A cap is needed for the central clamp of a robot tower, ten a year. It stands on a 3 mm acrylic plate with an 11 mm centre hole, in a 12.7 mm gap below the next plate, which it must not touch. Under the acrylic stands a 38 mm column, whose own spigot rises 1.2 mm into the centre hole. The column's 3 mm dowel stands in a 3.4 mm hole in the plate, 10 mm from the centre, and ends 0.5 mm below the plate's top. An M8 screw passes down through the cap. The screw's head is 13 mm across and 8 mm high, and bears on an 18 mm disc spring that is 0.95 mm high when fitted. The spring pushes down with 740 N at its outer edge, and the cap must spread this onto the acrylic. A loose support ring with a 21.5 mm bore is centred round the outside. The room may cool from 25 to 5 °C.

Screw head, spring and floor have to share 12.7 mm, so the hub is a cup turned from aluminium bar. A 3 mm floor, the 0.95 mm spring and the 8 mm head add up to 11.95 mm. The cup is 12 mm high, hides the head and stays 0.7 mm below the upper plate.

Its bore is 18.5 mm, which keeps the spring central. The outside is 21 mm and fits the support ring with 0.25 mm all round. The wall that remains is 1.25 mm thick, but it carries little: the spring's edge presses straight through the floor into the plate.

Less the part of the dowel's hole that it covers, the seat has about 221 mm² on the acrylic, so 740 N gives 3.35 MPa. Below it a 10.6 mm spigot, 1.2 mm long, centres the hub in the plate. The screw hole is 8.5 mm. The finish is black anodising.

The model, in FreeCAD:

```python
"""Hub. It clamps the acrylic plate, holds the M8 screw's disc spring, and centres the support ring."""

import FreeCAD as App
import Part
from FreeCAD import Vector

SPIGOT_D = 10.6
SPIGOT_H = 1.2
M8_CLEAR = 8.5
HUB_D, HUB_H, HUB_BORE, HUB_FLOOR = 21, 12, 18.5, 3
EDGE = 0.4


def turned(profile):
    """The half section (r, z) of a round piece."""
    points = [Vector(r, 0, z) for r, z in profile]
    return Part.Face(Part.makePolygon(points + points[:1]))


def spigot_end(d):
    """The half section of an end that stands on a plate."""
    return [(SPIGOT_D / 2 - EDGE, -SPIGOT_H), (SPIGOT_D / 2, EDGE - SPIGOT_H), (SPIGOT_D / 2, 0), (d / 2 - EDGE, 0), (d / 2, EDGE)]


cup = [(HUB_D / 2, HUB_H - EDGE), (HUB_D / 2 - EDGE, HUB_H), (HUB_BORE / 2, HUB_H), (HUB_BORE / 2, HUB_FLOOR), (M8_CLEAR / 2, HUB_FLOOR), (M8_CLEAR / 2, -SPIGOT_H)]
hub = turned([*spigot_end(HUB_D), *cup]).revolve(Vector(0, 0, 0), Vector(0, 0, 1), 360)

result = hub
Part.show(result)
```
